This plate is the floor of a quadcopter, and the craft lands on it. Datum: middle of the craft, x sideways, y to the rear, in mm.

Four 15 mm wide arms lie on it along the diagonals, with motors 210 from the middle, each lifting up to 40 N. A clamp plate lies on top of the arms and reaches 40.5 from the middle along each. M3 screws enter from below at (±23.3, ±23.3) for the arms, (±12.7, ±53.5) for their lugs, (±12.7, 114) for tail posts, and (±14.4, -96.8) and (±14.4, -90.2) for the camera's supports. M3 x 30 screws at (±15.25, ±15.25) carry the electronics; their heads must sit 1.2 above the underside.

A capacitor, 10 across, lies along y from 29 to 49 and hangs 1 below your upper face. A finned transmitter, 15 x 28, lies over y = -43 and needs air. Add M2 mounting squares of 20 and 25.5 centred on y = 85. Outdoor use; 10,000 a year; keep it light.

The arms decide the middle of this plate. I run an ear out under each one to 40.5 mm from the centre, as far as the clamp plate reaches above it. Lift bends the arm up against the clamp plate, not against my ear; that leaves 169.5 mm of arm free, and a moment at the clamp plate's edge of 40 x 0.1695 = 6.8 N m. My ear backs the arm the other way, when a hard landing throws the motor down.

I mill it from 3 mm 6061-T6. To save mass I pocket the underside 2 mm deep at nose and tail, where no arm bears, leaving a 1 mm skin. The screw rows for posts and camera supports stay in full thickness.

Two hatches, 13 x 33 mm, go right through at y = ±37. The rear one is needed because the capacitor hangs 1 mm into the plate; the front one lets air reach the transmitter's fins. The electronics' screws get 6.2 mm seats, 1.2 mm deep, which leaves 1.8 mm under each head. All other M3 holes are plain 3.2 mm. Inside corners of the outline have at least 1.6 mm radius for the cutter.

The part in CadQuery (millimetres):

```python
"""Bottom plate."""

import math
import cadquery as cq

SIDES = (1, -1)
CORNERS = [(1, -1), (-1, -1), (-1, 1), (1, 1)]  # front left, front right, rear right, rear left
COS45 = math.sqrt(0.5)
M2_CLEAR = 2.2
M3_CLEAR = 3.2
PLATE_T = 3
SIDE = 17.4
WAIST = 20.5
STACK = 30.5  # the standard square of flight stacks, M3
ARM_SCREW = 23.3  # along x and y
POST_X, POST_Y, TAIL_Y = 12.7, 53.5, 114
ROUT_R = 1.6  # inside corners of the routed outlines
STACK_SEAT_D, STACK_SEAT_DEEP = 6.2, 1.2  # sinks the stack screws' heads, so that their tips end with their nuts
SPARE_Y, SPARE_SQUARES = 85, (20, 25.5)  # standard M2 squares in the rear bay
EAR_END, EAR_R = 40.5, 2.5  # the ears, along each arm
SKIN, POCKET_R = 1, 2.1
FLOOR_POCKETS = [(-86, -59.5, 28), (59.5, 105, 17)]
HATCH_Y, HATCH_L, HATCH_W = 37, 33, 13  # under transmitter and capacitor, which lie between the arms' lugs
ARM_W = 15
CROTCH = ARM_W * COS45  # an arm's edges cross the axes here
NOSE_EDGE = [(0, -104, 4), (9, -101, 4), (SIDE, -101, 0.5)]
REAR_EDGE = [(SIDE, 70, 3), (13, 76.5, 3), (13, 92, 3), (18.5, 98, 3), (18.5, 129, 2.5), (11, 129, 2), (11, 121, 2), (7.5, 117.5, 2), (7.5, 109, 7), (0, 109, 0)]
CAMERA_Y = -93.5
CHEEK_T = 6
CHEEK_X = SIDE - CHEEK_T / 2
CHEEK_FEET = (-3.3, 3.3)


def rounded(corners):
    """A polygon; each corner takes its own radius (its third number)."""
    points, bends = [cq.Vector(x, y, 0) for x, y, _ in corners], []
    for before, at, after, corner in zip(points[-1:] + points, points, points[1:] + points[:1], corners):
        into, out = (at - before).normalized(), (after - at).normalized()
        back = corner[2] * math.tan(into.getAngle(out) / 2)
        bends.append((at - into * back, at + out * back))
    shape = cq.Workplane("XY").moveTo(bends[-1][1].x, bends[-1][1].y)
    for start, end in bends:
        shape = shape.lineTo(start.x, start.y).tangentArcPoint((end.x, end.y), relative=False)
    return shape.close()


def both_sides(half):
    """The corners of a symmetric outline, from those of its left half."""
    whole = half + [(-x, *rest) for x, *rest in half[-2:0:-1]]
    return [c for k, c in enumerate(whole) if c[0] or c[1] != whole[k - 1][1]]


def four(x, y):
    return [(a * x, b * y) for a, b in CORNERS]


def along_arm(u, v, *rest):
    """The frame's x and y of a point u along the rear left arm and v across it."""
    return ((u - v) * COS45, (u + v) * COS45, *rest)


def crossing():
    """The plate's left edge beside the arms, round the front and the rear ear."""
    rear = [(WAIST, WAIST - CROTCH, 3), along_arm(EAR_END, -ARM_W / 2, EAR_R), along_arm(EAR_END, ARM_W / 2, EAR_R), (SIDE, SIDE + CROTCH, ROUT_R)]
    return [(x, -y, r) for x, y, r in reversed(rear)] + rear


STACK_HOLES, ARM_HOLES, POSTS = four(STACK / 2, STACK / 2), four(ARM_SCREW, ARM_SCREW), four(POST_X, POST_Y)
TAIL_POSTS = [(s * POST_X, TAIL_Y) for s in SIDES]
FEET = [(s * CHEEK_X, CAMERA_Y + y) for s in SIDES for y in CHEEK_FEET]
SPARE_HOLES = [(x, SPARE_Y + y) for square in SPARE_SQUARES for x, y in four(square / 2, square / 2)]

TOP = cq.Workplane("XY", origin=(0, 0, PLATE_T))
UNDERSIDE = cq.Workplane(cq.Plane(origin=(0, 0, 0), xDir=(1, 0, 0), normal=(0, 0, -1)))

plate = rounded(both_sides(NOSE_EDGE + crossing() + REAR_EDGE)).extrude(PLATE_T)

for first, last, width in FLOOR_POCKETS:
    plate = plate.cut(
        cq.Workplane("XY")
        .center(0, (first + last) / 2)
        .rect(width, last - first)
        .extrude(PLATE_T - SKIN)
        .edges("|Z")
        .fillet(POCKET_R)
    )

for s in SIDES:
    plate = plate.cut(
        cq.Workplane("XY")
        .center(0, s * HATCH_Y)
        .rect(HATCH_W, HATCH_L)
        .extrude(PLATE_T)
        .edges("|Z")
        .fillet(HATCH_W / 3)
    )

plate = (
    plate.copyWorkplane(TOP)
    .pushPoints(ARM_HOLES + POSTS + TAIL_POSTS + FEET)
    .hole(M3_CLEAR)
    .copyWorkplane(UNDERSIDE)
    .pushPoints(STACK_HOLES)
    .cboreHole(M3_CLEAR, STACK_SEAT_D, STACK_SEAT_DEEP)
    .copyWorkplane(TOP)
    .pushPoints(SPARE_HOLES)
    .hole(M2_CLEAR)
)

result = plate
```
